Two people lift a 70 kg robot by handles on its roof; a third handle at one end helps to steer it by hand.

- Stands on a flat 5 mm deck that can be reached from below.
- The roof around it leaves an opening of 190 × 46 mm at deck level.
- A scanner looks across the roof from 59 mm above the deck; the handle must stay below that.
- Room for four gloved fingers, about 100 mm.
- 350 N upward, anywhere along the grip.
- Bare hands touch it, so no sharp edges.
- Dry indoor use, 150 a year.

Four fingers ask for 100 mm of clear grip. With sloping legs the handle comes to 156 mm long at the deck and 47 high, which keeps it 12 mm under the scanner's view. The space below the bar is 36 mm high.

It is milled from 6061 plate in side view, 21 mm thick, so one outline gives bar, legs and inner radii. The bar is 11 mm deep. Taken as a simple beam over 100 mm, 350 N in the middle gives 22 MPa, far below the alloy's 240 MPa yield; the size is there for the hand. A 1.5 mm chamfer runs round both faces, and the part is anodised against sweat and wear.

Each foot has a blind M6 thread 16 mm deep, 126 mm apart, for screws from under the deck. Nothing shows on top, and the legs are 24 mm long at the foot to leave metal round the threads.

CAD program (FreeCAD, mm):

```python
"""Handle."""

import FreeCAD as App
import Part
from FreeCAD import Vector

HANDLE_L, HANDLE_TOP, HANDLE_H, HANDLE_W, HANDLE_BAR, HANDLE_LEG, HANDLE_HOLES = 156, 110, 47, 21, 11, 24, 126
TAPPED = 16  # depth of the blind M6 holes


def blind(shape, places, d, depth):
    return shape.cut([Part.makeCylinder(d / 2, depth, p) for p in places])


def handle_profile():
    foot, top, inner = HANDLE_L / 2, HANDLE_TOP / 2, HANDLE_H - HANDLE_BAR
    corners = [(foot, 0), (top, HANDLE_H), (-top, HANDLE_H), (-foot, 0), (HANDLE_LEG - foot, 0), (5 - top, inner), (top - 5, inner), (foot - HANDLE_LEG, 0)]
    points = [Vector(x, -HANDLE_W / 2, z) for x, z in corners]
    return Part.Face(Part.makePolygon(points + points[:1]))


HANDLE_EDGE = 1.5

part = handle_profile().extrude(Vector(0, HANDLE_W, 0))
for z, radius in [(HANDLE_H, 6), (HANDLE_H - HANDLE_BAR, 7)]:
    bends = [e for e in part.Edges if abs(e.CenterOfMass.y) < 1e-4 and abs(e.CenterOfMass.z - z) < 1e-4]
    part = part.makeFillet(radius, bends)

cheeks = [e for e in part.Edges if abs(abs(e.CenterOfMass.y) - HANDLE_W / 2) < 1e-4]
part = part.makeChamfer(HANDLE_EDGE, cheeks)
part = blind(part, [Vector(-HANDLE_HOLES / 2, 0, 0), Vector(HANDLE_HOLES / 2, 0, 0)], 6, TAPPED)

result = part
Part.show(result)
```
